The electronics of a wading robot sit in a box 660 mm long, 416 mm wide and 298 mm high. We need its right half, from the middle of the rear wall round to the middle of the front wall.

- The plates welded above and below follow outer corners of 30 mm radius.
- On the side, measured from the rear face and the lower edge: M6 screws at 51 and 164, heights 27 and 156; an M16 vent at 619, height 227.
- A probe holder seals on the side with two O-rings, 15 mm inside and 19 mm outside, round 14 mm cable bushes at 130, heights 205 and 268. Its M5 screws stand at 112, heights 205 and 268, and at 132, height 236.5.
- An M16 cable gland sits in the rear wall, 85 from the middle, height 224.
- The box must bear 1 m of water, or 10 kPa.
- Quantity: 6 a year.

Water pressure sets the thickness. Taking the side as a clamped panel 298 mm high, 3 mm sheet sees about 0.5 × 0.010 × 298² / 3² = 49 MPa. That suits 5052-H32, which also welds well.

The blank is cut by laser with all its holes but the vent's, and the two corners are rolled to a 30 mm outer radius. The vent's hole ends only 2.9 mm from the front bend, which could pull it out of shape, so it is cut after rolling. Half a box in one piece leaves only two upright seams, both on flat wall. They are easier to weld than seams in the corners.

Every hole stays on a flat, so the bonded seals, gland, vent and O-rings seat fully. The two cable holes are 14.6 mm. They pass the 14 mm bushes with 0.3 mm all round, yet stay inside the 15 mm O-rings.

The part in FreeCAD (millimetres):

```python
"""Box wall right. x runs forward from the robot's middle and z up from the ground: the rear face lies at x = -135, the lower edge at z = 308."""

import FreeCAD as App
import Part
from FreeCAD import Vector

CLEAR = {3: 3.4, 4: 4.5, 5: 5.5, 6: 6.6, 8: 9, 10: 11}  # clearance holes
X, Y = Vector(1, 0, 0), Vector(0, 1, 0)


def grid(xs, ys):
    return [(x, y) for x in xs for y in ys]


def facing(way, *points):
    """Places of holes or screws that enter a face whose normal is way."""
    return [(Vector(*point), way) for point in points]


def drill(shape, places, diameter, depth):
    return shape.cut([Part.makeCylinder(diameter / 2, depth, point, way * -1) for point, way in places])


HULL_TOP = 300
TOP_T = 8
FLOOR_Z = HULL_TOP + TOP_T
BOX_X, BOX_Y, BOX_R, BOX_T = (-135, 525), 208, 30, 3
RIM_Z = 606
PANEL_SCREWS = grid((-84, 29), (335, 464))  # x and z on the box's right wall
PROBE_X = -13
PROBE_Z = (513, 576)
PROBE_LEAD = 8
PROBE_WAY = 14
PROBE_WALL_WAY = PROBE_WAY + 0.6  # the bushes are tight in the holder, and pass the wall freely
HOLDER_SCREWS = [*grid([-10], PROBE_Z), (10, sum(PROBE_Z) / 2)]  # ahead of the holder's middle, and height
WALL_GLAND = facing(X * -1, (BOX_X[0], -85, 532))[0]
WALL_VENT = facing(Y * -1, (484, -BOX_Y, 535))[0]  # its membrane evens out the pressure as the hull cools


def rounded_block(inset):
    """The right half of the box, drawn in by inset, with its upright corners rounded."""
    block = Part.makeBox(
        BOX_X[1] - BOX_X[0] - 2 * inset,
        BOX_Y - inset,
        RIM_Z - FLOOR_Z,
        Vector(BOX_X[0] + inset, -BOX_Y + inset, FLOOR_Z),
    )
    corners = [e for e in block.Edges if e.BoundBox.ZLength > 1 and e.CenterOfMass.y < -BOX_Y / 2]
    return block.makeFillet(BOX_R - inset, corners)


def box_wall():
    """Half of the upper box, from the middle of the rear wall to the middle of the front wall."""
    return rounded_block(0).cut(rounded_block(BOX_T))


wall = box_wall()
wall = drill(wall, [WALL_GLAND, WALL_VENT], 16.2, BOX_T)
wall = drill(wall, facing(Y * -1, *[(x, -BOX_Y, z) for x, z in PANEL_SCREWS]), CLEAR[6], BOX_T)
wall = drill(wall, facing(Y * -1, *[(PROBE_X + x, -BOX_Y, z) for x, z in HOLDER_SCREWS]), CLEAR[5], BOX_T)
wall = drill(wall, facing(Y * -1, *[(PROBE_X + PROBE_LEAD, -BOX_Y, z) for z in PROBE_Z]), PROBE_WALL_WAY, BOX_T)

result = wall
Part.show(result)
```
